One side of a tuba's fourth valve loop runs from the valve to a slide tube. Take the floor of the valve's socket as datum: the socket is 5 mm deep, has a 21.1 mm bore and points forwards. The far end lies 89 mm forwards, 41 mm to the side and 117.5 mm up, points straight up, and enters the slide tube's 21.1 mm socket by 8 mm. A 5 mm stay meets the underside 27 mm forwards of the datum. The valve's bore is 19.6 mm and must carry on unchanged. Braces on the slide tube take the handling loads, so this part sees only damp air at up to 0.1 bar. Yearly need: 120.

Two bends are enough: the tube leaves the valve level, turns 33° sideways towards the slide, then turns 90° upwards. Both have a 32 mm centre-line radius, 1.5 times the diameter, so one bending tool does both and the outside stretches by 33%, which soft 70/30 brass takes.

Drawn tube of 21 × 0.7 mm gives the 19.6 mm bore and fits both sockets with 0.05 mm a side for solder. The straights are 16 mm at the valve, 35 mm between the bends and 85 mm below the slide. The end ones keep the soldered laps round, and the middle one gives the bender something to grip. It is bent over a mandrel to hold the bore open, then silver plated outside.

The part in CadQuery (millimetres):

```python
"""Fourth upper tube."""

from math import tan
import cadquery as cq

VALVE_X, VALVE_Y, LOWEST = 76, 245, 282
TUBE_D, TUBE_WALL, BEND_R = 21, 0.7, 32  # valve bore 19.6
PORT = 14.5
SOCKET = 5
MOUTH = 24.75
LAP = 8
PORT_Y = VALVE_Y - MOUTH + SOCKET
OUTER_L = 82
FOURTH, FOURTH_Z = (35, 136), 488
END = FOURTH_Z - OUTER_L + LAP


def route(corners):
    """Straights and arcs through corners (x, y, z) or, rounded, (x, y, z, radius)."""
    points = [cq.Vector(*c[:3]) for c in corners]
    edges, last = [], points[0]
    for k in range(1, len(points) - 1):
        p = points[k]
        a, b = (p - points[k - 1]).normalized(), (points[k + 1] - p).normalized()
        run = corners[k][3] * tan(a.getAngle(b) / 2)
        p, q = p - a * run, p + b * run
        edges += [cq.Edge.makeLine(last, p), cq.Edge.makeTangentArc(p, a, q)]
        last = q
    edges.append(cq.Edge.makeLine(last, points[-1]))
    return cq.Wire.assembleEdges(edges)


def riser(x, y, z, turn_y):
    """From a loop socket sideways to (x, y), then up to its slide."""
    return [(VALVE_X, PORT_Y, z), (VALVE_X, turn_y, z, BEND_R), (x, y, z, BEND_R), (x, y, END)]


corners = riser(*FOURTH, LOWEST + PORT, 200)
start = cq.Vector(*corners[0])
path = route(corners).translate(start * -1)

result = (
    cq.Workplane("XZ")
    .circle(TUBE_D / 2)
    .circle(TUBE_D / 2 - TUBE_WALL)
    .sweep(cq.Workplane(obj=path))
)
```
